Vacuum from one line has to be shared among four suction cups, with a tap for a gauge. Each lifter has two such distributors, 400 a year in all.

Connections are G1/8: one feed for an 8 mm hose, four small ball valves and one gauge fitting. Their hexagons are 14 mm across flats, and the valves need finger room. Hoses leave to both sides of the arm on which the part sits, none along it.

It stands on a steel pad with two M5 threads. From the pad's centre these lie 13 mm across and 15 mm along the arm, and at the opposite corner. The arm is 50 mm wide. Toward the main beam, 70 mm are free from the pad's centre.

Vacuum is up to 88 kPa below the atmosphere. The 8 mm hoses have a 6 mm bore. Indoors, on a frame that tilts.

Six ports, three to a side, suit a drilled block. It is sawn from 6061 bar, 40 x 90 x 20 mm.

One gallery runs lengthwise from one end, 75 mm deep, and three holes cross it from side to side. Each crossing hole makes two ports, so four drillings serve all six. All four are drilled 8.8 mm, the core size for G1/8, with threads 8 mm deep. The gallery's 61 mm2 is twice a hose's bore, so it doesn't choke the flow. The open end of the gallery is tapped as well and takes a plug.

The ports stand 30 mm apart, which leaves 14 mm between hexagons for fingers. The 20 mm height covers a hexagon's corners.

Two 5.5 mm screw holes pass diagonally between the crossings, with at least 5 mm of metal to the gallery and to every port.

The part in build123d (millimetres):

```python
"""Manifold."""

from build123d import *

G18 = (9.73, 0.907)
CLEAR = {4: 4.5, 5: 5.5, 6: 6.6, 8: 9, 10: 11, 12: 13, 20: 22}  # clearance holes
MANIFOLD = (40, 90, 20)
MANIFOLD_PITCH = 30
MANIFOLD_SCREWS = (13, 15)
GALLERY = 8.8
UP = (Align.CENTER, Align.CENTER, Align.MIN)
X, Y, Z = Vector(1, 0, 0), Vector(0, 1, 0), Vector(0, 0, 1)
SIDES = (-1, 1)


def plane(x, y, z, up=Z, side=None):
    """A plane through a point that faces up; side is its own x."""
    return Plane((x, y, z), side or (Y if abs(up.X) > 0.9 else X), up)


def drill(d, depth, *spots, point=False):
    """Holes from planes or (x, y) into the piece; point leaves a 118 degree drill's cone."""
    with Locations(*spots):
        Cylinder(d / 2, depth, align=UP, mode=Mode.SUBTRACT)
        if point:
            with Locations((0, 0, depth)):
                Cone(d / 2, 0, 0.3 * d, align=UP, mode=Mode.SUBTRACT)


def block(x, y, z, corner=0):
    """A block between pairs of x, y and z; corner rounds its upright edges."""
    with BuildSketch(Plane.XY.offset(z[0])) as sketch:
        with Locations((sum(x) / 2, sum(y) / 2)):
            RectangleRounded(x[1] - x[0], y[1] - y[0], corner) if corner else Rectangle(x[1] - x[0], y[1] - y[0])
    extrude(sketch.sketch, z[1] - z[0])


def about(size, middle=0):
    return middle - size / 2, middle + size / 2


MANIFOLD_HOLES = [(s * MANIFOLD_SCREWS[0], s * MANIFOLD_SCREWS[1]) for s in SIDES]
MANIFOLD_PORTS = [plane(s * MANIFOLD[0] / 2, k * MANIFOLD_PITCH, MANIFOLD[2] / 2, -s * X) for s in SIDES for k in (-1, 0, 1)]
MANIFOLD_END = plane(0, MANIFOLD[1] / 2, MANIFOLD[2] / 2, -Y)
GALLERY_LONG, PORT_TAP = MANIFOLD[1] / 2 + MANIFOLD_PITCH, 8

with BuildPart() as part:
    block(about(MANIFOLD[0]), about(MANIFOLD[1]), (0, MANIFOLD[2]))
    drill(GALLERY, GALLERY_LONG, MANIFOLD_END, point=True)
    drill(GALLERY, MANIFOLD[0], *MANIFOLD_PORTS[:3])
    drill(G18[0], PORT_TAP, *MANIFOLD_PORTS, MANIFOLD_END)
    drill(CLEAR[5], MANIFOLD[2], *MANIFOLD_HOLES)

result = part.part
```
